Two small rollers on a threaded rod fine-tune the balance of a drone's camera mast. Design the bracket that holds the rod across the mast's front. The datum is the mast's roll axis, x to the right and z up, with depth measured forward from the mast's front face.

- Fixing: two M3 threads in the mast at x ±26, z -77.3. The flat rung behind runs from z -74 to -96. On its front sit the heads of two M3 button screws, 5.7 mm across and 1.7 mm high, at x ±20, z -90.5; they hold the camera head below and shift with it.
- Rod: M4, 70 mm long, with a 3.2 mm thick nut inside each support.
- Rollers: 15 mm across, 9 mm long, 12 g each. They need 30 mm of free travel and must turn by hand.
- Below, a camera head's flange starts at z -96, 62 mm wide and 18 mm deep. It can shift 3 mm either way, and its screw heads rise to z -94.3.
- Loads are only the rollers' weight and handling.

Keep it light. 50 a year, used outdoors.

The rod has to clear both the mast and the flange's screws. It lies 18 mm forward at z -85, so a roller's underside is at -92.5, almost 2 mm above the screw heads, and 6.5 mm of finger room stays behind it.

The bracket is a 4 mm back plate with a 5 mm ear at each end, printed in PA12 as one light piece. The ears differ in outline, which printing allows without tools. Their outer faces are 70 mm apart, the rod's length. Between the nuts 53.6 mm is free, and less 18 mm of rollers that leaves 35.6 mm of travel.

The left ear stays above the flange and starts low enough to clear the fixing screw's head. The back plate ends at z -86.5, 1.1 mm above the heads of the camera head's screws on the rung; at full shift one of these domed heads passes the left ear's rounded lower corner with 0.5 mm to spare. The right ear ends at z -95, 1 mm above the flange. Its inner face stands at x 34, just where the flange's edge comes at full shift: 31 mm plus 3 mm. An ear that reached down beside the flange would have no gap there, and a print 0.3 mm out would stop the flange short. The rod's holes are 4.2 mm, so it passes the ears freely from the side and is screwed through nuts and rollers.

The model, in OpenSCAD:

```openscad
// Trim bracket. Carries the fine balance rollers, which lock against each other,
// in front of the lower rung and clear of the head's screws; x and z are measured
// from the roll axis, and y from the middle of the mast's thickness, so that the
// mast's front face lies at y = -3 and forward is -y.

$fn = 96;

clear_3 = 3.4;  // ISO 273 clearance hole
mast_width = 62;
mast_thickness = 6;
mast_rail = 10;
lower_rung = -74;
trim_x = [-31, 39];
trim_ear = 5;
trim_back = 4;
trim_y = -21;
trim_z = -85;
trim_screw_z = -77.3;
trim_guard = -95;  // the right ear ends 1 mm above the head's flange, which shifts as far as the ear's inner face

lug_screw_x = mast_rail / 2 - mast_width / 2;
trim_screws = [for (side = [1, -1]) [side * lug_screw_x, trim_screw_z]];

left = trim_x[0];
right = trim_x[1];
face = -mast_thickness / 2;
ear = 4.5;

module rounded_outline(points, radius) {
    offset(r = radius) offset(delta = -radius) polygon(points);
}

// An ear with its roller hole, from x toward +x.
module trim_ear_plate(x, top, bottom) {
    translate([x, 0, 0])
        rotate([90, 0, 90])
            linear_extrude(trim_ear)
                difference() {
                    rounded_outline([
                        [face, top],
                        [trim_y - 5, trim_z + ear],
                        [trim_y - 5, bottom],
                        [face, bottom]
                    ], 1.5);
                    translate([trim_y, trim_z]) circle(d = 4.2);
                }
}

module bracket() {
    back_height = lower_rung - trim_z + 1.5;
    difference() {
        union() {
            translate([left, face - trim_back, lower_rung - back_height])
                cube([right - left, trim_back, back_height]);
            trim_ear_plate(left, trim_z + ear, trim_z - ear);
            trim_ear_plate(right - trim_ear, lower_rung, trim_guard);
        }
        for (screw = trim_screws)
            translate([screw[0], 0, screw[1]])
                rotate([90, 0, 0])
                    cylinder(d = clear_3, h = 20, center = true);
    }
}

bracket();
```
